A fork joint on a robot's levelling rods has a pin that enters from one side. We need the piece that supports the pin's tip on the other side and clamps the bearing.

Distances are from the joint's middle. The bearing's inner ring, 40 mm bore, ends at 22.5 mm. The fork's cheek runs from 31 to 70 mm and is bored 48 mm, with four M6 threads on a 70 mm circle in its outer face. The pin's tip is 39.95 mm in diameter and reaches out to 50.5 mm.

In a crash this cheek takes 37 kN from the pin. The ring must end up clamped tight whatever the small errors in length, and dust must stay out. There are four joints to a robot: 1,600 a year.

One turned piece does three jobs: sleeve, clamp and lid. C45 is enough, as the pin does the bending and the cap is only pressed: 37 kN over 19.5 x 40 mm inside the cheek is 47 MPa.

The sleeve is 47.95 mm outside, to slip into the cheek, and 40 inside, to take the tip. Its bore runs to 53.5 mm, so the tip never touches the floor and the clamping force goes only into the ring.

From the sleeve's end to the underside of the head is 47.7 mm, while the cheek's face lies 47.5 mm from the ring. The 0.2 mm that remain under the head make sure that the four M6 screws pull on the bearing and not on the fork.

The head is 90 mm across and covers the bore. Its screws are countersunk and lie flush. Bare metal would not keep dust out, as up to 0.2 mm stays open all round under its rim. So a bead of silicone sealant is laid on the head's underside, outside the screw holes, just before the cap goes in. The screws are tightened while it is soft, so that it spreads and fills the gap without holding the cap off the ring.

The part in build123d (millimetres):

```python
"""Pivot cap."""

import math
from collections import namedtuple
from functools import cache
from build123d import *

UP = (0, 0, 1)
LEFT = (0, 1, 0)
FRONT = (1, 0, 0)
ORIGIN = (0, 0)


def polar(r, angle, centre=ORIGIN):
    return (centre[0] + r * math.cos(math.radians(angle)), centre[1] + r * math.sin(math.radians(angle)))


def circle(d, count, first=0, centre=ORIGIN):
    return [polar(d / 2, first + 360 * k / count, centre) for k in range(count)]


def at_z(point, z):
    return (point[0], point[1], z)


def on_z(points, z):
    return [at_z(p, z) for p in points]


STOCK = 3  # left on castings for machining
LEAD_IN = 1  # chamfer at seats and spigots
PLAY = 0.05  # taken off a shaft that slips into its bore
GRIP = 0.2  # left under a cap or plate, so that its screws clamp the bearing's ring
CUTTER_R = 10
CLEARANCE = {3: 3.4, 4: 4.5, 5: 5.5, 6: 6.6, 8: 9, 10: 11, 12: 13.5, 16: 17.5, 24: 26}
FORK_HALF = 70
PIVOT_BEARING = (40, 80, 45)  # sealed double-row taper roller unit
PIVOT_BORE, PIVOT_CAP_THICK, PIN_REACH = 48, 7, 28
Pivot = namedtuple("Pivot", "ring cheek bore cap spots")
ROD_PIVOT = Pivot(PIVOT_BEARING[2] / 2, FORK_HALF, PIVOT_BORE, 90, circle(70, 4, 45))
Facing = namedtuple("Facing", "at way d inner rise", defaults=(0, STOCK + 1))
Pad = namedtuple("Pad", "at way length width rise", defaults=(STOCK + 1,))
Bore = namedtuple("Bore", "at way d depth cored fit", defaults=(0, False))
Spigot = namedtuple("Spigot", "at way d height outer")
Holes = namedtuple("Holes", "spots way d depth thread thread_depth head head_depth reamed", defaults=(0, 0, 0, 0, False))


def drilled(spots, way, size, depth, head=0, head_depth=0):
    """Clearance holes; a head without a depth is a countersink."""
    return Holes(spots, way, CLEARANCE[size], depth + 1, head=head, head_depth=head_depth)


def facing(at, way):
    """The plane at a point whose normal is way."""
    guide = Vector(LEFT if abs(way[0]) > 0.99 else FRONT)
    return Plane(at, x_dir=guide - Vector(way) * guide.dot(Vector(way)), z_dir=way)


def spun(profile):
    """The solid of revolution of a half section, given as (diameter, z)."""
    corners = [p for k, p in enumerate(profile) if p != profile[k - 1]]
    return Solid.revolve(Face(Wire.make_polygon([(d / 2, 0, z) for d, z in corners])), 360, Axis.Z)


def tube(outer, inner, z0, z1):
    return spun([(inner, z0), (outer, z0), (outer, z1), (inner, z1)])


def hole_profile(h):
    over, point = 0.5, h.d / 2 * math.tan(math.radians(20))
    mouth = [(h.thread or h.d, over)]
    if h.head:
        mouth = [(h.head, over), (h.head, -h.head_depth), (h.thread or h.d, -h.head_depth or (h.d - h.head) / 2)]
    thread = [(h.thread, -h.thread_depth), (h.d, -h.thread_depth)] if h.thread else []
    return [(0, over), *mouth, *thread, (h.d, -h.depth), (0, -h.depth - point)]


def removed(f):
    """The metal that one feature takes away."""
    if isinstance(f, Holes):
        cutter = spun(hole_profile(f))
        return [facing(p, f.way) * cutter for p in f.spots]
    if isinstance(f, Facing):
        cutter = tube(f.d, f.inner, 0, f.rise)
    elif isinstance(f, Pad):
        outline = Face.make_rect(f.length, f.width)
        cutter = Solid.extrude(outline.fillet_2d(CUTTER_R, outline.vertices()), (0, 0, f.rise))
    elif isinstance(f, Bore):
        lead = LEAD_IN * f.fit
        cutter = spun([(0, 0.5), (f.d + 2 * lead, 0.5), (f.d + 2 * lead, 0), (f.d, -lead), (f.d, -f.depth), (0, -f.depth)])
    elif isinstance(f, Spigot):
        cutter = spun([(f.d, 0), (f.outer, 0), (f.outer, f.height + STOCK + 1), (0, f.height + STOCK + 1), (0, f.height), (f.d - 2 * LEAD_IN, f.height), (f.d, f.height - LEAD_IN)])
    else:
        cutter = tube(f.d, 0, 0, f.width)
    return [facing(f.at, f.way) * cutter]


def machine(features):
    """Cuts faces, seats and holes from the part that is being built."""
    for f in features:
        if not isinstance(f, Holes):
            add(removed(f), mode=Mode.SUBTRACT)
    add([cutter for f in features if isinstance(f, Holes) for cutter in removed(f)], mode=Mode.SUBTRACT)


def chamfered(profile, size=LEAD_IN):
    """A half section, (diameter, z) anticlockwise, with its outside corners broken."""
    corners, out = [Vector(d / 2, z) for d, z in profile], []
    for before, here, after in zip(corners[-1:] + corners[:-1], corners, corners[1:] + corners[:1]):
        come, go = here - before, after - here
        if here.X > 0 and come.normalized().cross(go.normalized()).Z > 0.99 and min(come.length, go.length) > 2.2 * size:
            out += [here - come.normalized() * size, here + go.normalized() * size]
        else:
            out.append(here)
    return [(round(2 * p.X, 3), round(p.Y, 3)) for p in out]


def half_section(profile):
    with BuildSketch(Plane.XZ) as section:
        with BuildLine():
            Polyline([(d / 2, z) for d, z in profile], close=True)
        make_face()
    return section.sketch


def journal(p, gap=0):
    """From the shoulder that bears on the bearing's inner ring to the rim of the head."""
    return [(p.bore - PLAY, p.ring), (p.bore - PLAY, p.cheek + gap), (p.cap, p.cheek + gap)]


def cap_section(p):
    """The gap under the head is filled at assembly by a bead of silicone sealant, outside the screw holes."""
    seat, floor, top = PIVOT_BEARING[0], p.ring + PIN_REACH + 3, p.cheek + PIVOT_CAP_THICK
    return chamfered([(0, floor), (seat, floor), (seat, p.ring), *journal(p, GRIP), (p.cap, top), (0, top)], 0.8)


def cap_holes(p):
    return [drilled(on_z(p.spots, p.cheek + PIVOT_CAP_THICK), UP, 6, PIVOT_CAP_THICK, 13.45)]  # for ISO 10642


def turned(profile, holes=()):
    with BuildPart() as part:
        revolve(half_section(profile), axis=Axis.Z)
        if holes:
            machine(holes)
    return part.part


@cache
def make_pivot_cap():
    return turned(cap_section(ROD_PIVOT), cap_holes(ROD_PIVOT))


result = make_pivot_cap()
```
